This is the lower half of the gearbox that turns a floor robot's side brush, and one part must serve both the left and the right side, 100,000 a year. From the brush axis at the chassis's seat (x toward the motor, z up), the chassis has a 10.8 mm hole for the brush axis and two screw posts for 2.6 mm screws ending at z = 7, at x = 29, y = ±19.5; the seat is the flat top, 22.6 mm across, of a round dome 29 mm wide, and round the dome the chassis's floor lies at z = -5; a flat lid carrying the motor closes the box at z = 9. Inside are an output gear of 15.5 mm tip radius with a 7 mm shaft going down, a gear of 16.3 mm tip radius on a fixed 2 mm pin at x = 18.5 whose lower end is at z = -1.4, and the motor's pinion at x = 37; the output gear starts at z = 2.2 and the gear on the pin at z = 2, a felt washer on the brush's hub meets the case at z = -3, and a caught brush loads the shaft with 0.08 N m, near dust and hair.

A shallow tray with bearings in its floor is an easy moulding, and the loads are small: 0.08 N m on a 15 mm pitch radius is 5.3 N between the gears. ABS will do.

The outline is symmetrical about the line through the three axes, so the same case fits left and right. It clears the larger gear by about 0.7 mm and narrows toward the motor's end. The walls are 1.5 mm and the floor 1.6.

A floor that thin is too short a bearing for a shaft with a brush on its end. A neck therefore runs down to z = -3 and gives the 7.2 mm bore 5 mm of length. Its outside, 10.6 mm across, also centres the case in the chassis. The gear pin stands in a blind hole of 2.03 mm, in a boss that reaches below the floor for depth. Two ears, 2 mm thick at the rim, land on the posts.

CAD program (FreeCAD, mm):

```python
"""Brush gear case."""

import math
import FreeCAD as App
import Part
from FreeCAD import Vector

SIDES = (-1, 1)  # of the line through the axes: -y, +y
WALL = 2.0
DRAFT = 1.0
RIB_DRAFT = 0.6
THIN_ROOT, THIN_CORNER = 0.8, 2.3  # radii inside and outside, where walls of about 1.5 meet
BOSS = 5.6
CLEAR = 2.9
PIN_SEAT = 2.03
MODULE = 0.5
SHIFT = 0.4
PINION_TEETH = 10
BRUSH_TEETH = 64
MOTOR_D = 24.4
BRUSH_CASE_H = 9
BRUSH_SHAFT_R = 3.5
BRUSH_NECK_R = 5.3
BRUSH_PITCH = MODULE * (PINION_TEETH + BRUSH_TEETH) / 2
BRUSH_EARS = [(29, s * 19.5) for s in SIDES]

DOWN = Vector(0, 0, -1)


def line(a, b):
    return Part.LineSegment(a, b).toShape()


def arc(a, b, c):
    return Part.Arc(a, b, c).toShape()


def link(a, b, width, z):
    """A slot with its end centres at a and b."""
    a, b = Vector(a[0], a[1], z), Vector(b[0], b[1], z)
    along = (b - a).normalize() * (width / 2)
    side = Vector(-along.y, along.x, 0)
    return Part.Face(Part.Wire([
        arc(a + side, a - along, a - side),
        line(a - side, b - side),
        arc(b - side, b + along, b + side),
        line(b + side, a + side),
    ]))


def polar(r, angle):
    return r * math.cos(math.radians(angle)), r * math.sin(math.radians(angle))


def level(shape, z):
    """The shape's edges that lie flat at that height."""
    return [e for e in shape.Edges if abs(e.CenterOfMass.z - z) < 1e-4]


def lean(height, draft=DRAFT):
    return height * math.tan(math.radians(draft))


def brush_case_outline(grow, z):
    """Circles about the three axes with the tangents between them."""
    r0 = MODULE * (BRUSH_TEETH / 2 + 1 - SHIFT) + 2.3 + grow
    r1 = MOTOR_D / 2 + 1.8 + grow
    x0, x1 = BRUSH_PITCH, 2 * BRUSH_PITCH
    a = math.degrees(math.acos((r0 - r1) / (x1 - x0)))
    (p, q), (u, v) = polar(r0, a), polar(r1, a)
    m, n = polar(r0, (a + 90) / 2)
    return Part.Wire([
        arc(Vector(0, r0, z), Vector(-r0, 0, z), Vector(0, -r0, z)),
        line(Vector(0, -r0, z), Vector(x0, -r0, z)),
        arc(Vector(x0, -r0, z), Vector(x0 + m, -n, z), Vector(x0 + p, -q, z)),
        line(Vector(x0 + p, -q, z), Vector(x1 + u, -v, z)),
        arc(Vector(x1 + u, -v, z), Vector(x1 + r1, 0, z), Vector(x1 + u, v, z)),
        line(Vector(x1 + u, v, z), Vector(x0 + p, q, z)),
        arc(Vector(x0 + p, q, z), Vector(x0 + m, n, z), Vector(x0, r0, z)),
        line(Vector(x0, r0, z), Vector(0, r0, z)),
    ])


def drafted_case(grow, top, bottom, r):
    """The outline narrowing from top to bottom by the draft, with its bottom edges rounded."""
    lower = brush_case_outline(grow - lean(top - bottom), bottom)
    upper = brush_case_outline(grow, top)
    solid = Part.makeLoft([lower, upper], True, True)
    return solid.makeFillet(r, level(solid, bottom))


top, floor = BRUSH_CASE_H, 1.6
lead = 0.3  # chamfer at the mouth of the bores

case = drafted_case(0, top, 0, THIN_CORNER)
ears = [link((x, y), (x - 1.5, y * 0.75), BOSS + 1.6, top - WALL).extrude(Vector(0, 0, WALL)) for x, y in BRUSH_EARS]
case = case.multiFuse(ears).removeSplitter()
case = case.cut(drafted_case(-1.5, top, floor, THIN_ROOT))

# neck for the brush shaft
mouth = floor + 0.45
height = mouth + 3
neck = Part.makeCone(BRUSH_NECK_R, BRUSH_NECK_R - lean(height), height, Vector(0, 0, mouth), DOWN)
case = case.fuse(neck).removeSplitter()
r = BRUSH_SHAFT_R + 0.1
case = case.cut(Part.makeCone(r, r - lean(height - lead, RIB_DRAFT), height - lead, Vector(0, 0, mouth - lead), DOWN))
case = case.cut(Part.makeCone(r + lead, r, lead, Vector(0, 0, mouth), DOWN))

# seat for the pin
mouth = floor + 0.25
case = case.fuse(Part.makeCylinder(2.4, mouth + 2.6, Vector(BRUSH_PITCH, 0, -2.6))).removeSplitter()
r = PIN_SEAT / 2
case = case.cut(Part.makeCylinder(r, mouth - lead + 1.4, Vector(BRUSH_PITCH, 0, -1.4)))
case = case.cut(Part.makeCone(r + lead, r, lead, Vector(BRUSH_PITCH, 0, mouth), DOWN))

for x, y in BRUSH_EARS:
    case = case.cut(Part.makeCylinder(CLEAR / 2, top, Vector(x, y, 0)))

result = case.removeSplitter()
Part.show(result)
```
